Chips and coolant must be kept out of the joint where a milling machine's knee slides up and down its column, and two of these wipers a machine, 600 a year, do that. Each lies on the knee's level top and wipes one of the column's two oiled, ground ways, a vertical flat that runs from 84 to 145 mm either side of the machine's middle, over 356 mm of hand-cranked travel. At the back end of its own travel the saddle, which slides on the same level top, comes to within 10 mm of the way, and it must not meet the wiper.

A wiper here needs only a straight, soft edge that stands up to oil and coolant, so it is a strip of NBR cut from 4 mm sheet, which needs no mould at 600 a year. It is 54 mm long and covers most of the 61 mm flat. It is only 8.9 deep: its back edge lies 9 from the way, which leaves the saddle 1 mm. The wiping edge is drawn 0.1 short of the way. Round 4.5 holes for the two M4 screws would let the strip be pushed only 0.25 forward: 0.1 brings it to the way, and 0.15 would be left. That is too little, for an edge cut in rubber sheet can easily lie 0.25 off, so that some strips would stay 0.1 short of the way, and the others could hardly be set again as they wear. So the holes are slots, 4.5 wide and 5.5 long across the strip, which let it go 0.75 forward. A strip cut 0.25 short takes 0.35 of that to reach the way, and has 0.4 left for wear. The wiping edge keeps its square corners, while the two at the back are rounded to 3.

The model, in OpenSCAD:

```openscad
// Knee wiper. Its edge toward +y rides on the column's way.
// The origin lies on the knee's top, midway between the screws: 118 from the machine's middle and 4.5 in front of the way.

$fn = 96;

CLEAR = 4.5;  // width of a slot for an M4 screw
SLOT_L = 5.5;  // its length across the strip, which can so go 0.75 forward
WIPER_T = 4;

half_length = 27;
bottom = -4.5;
top = 4.4;
corner_r = 3;
screw_x = 18;
eps = 1;

module outline() {
    hull() {
        for (s = [-1, 1])
            translate([s * (half_length - corner_r), bottom + corner_r])
                circle(r = corner_r);
        translate([-half_length, bottom + corner_r])
            square([2 * half_length, top - bottom - corner_r]);
    }
}

module wiper() {
    difference() {
        linear_extrude(height = WIPER_T)
            outline();

        // Slots, by which the edge is set against the way
        for (s = [-1, 1])
            hull()
                for (t = [-1, 1])
                    translate([s * screw_x, t * (SLOT_L - CLEAR) / 2, -eps])
                        cylinder(d = CLEAR, h = WIPER_T + 2 * eps);
    }
}

wiper();
```
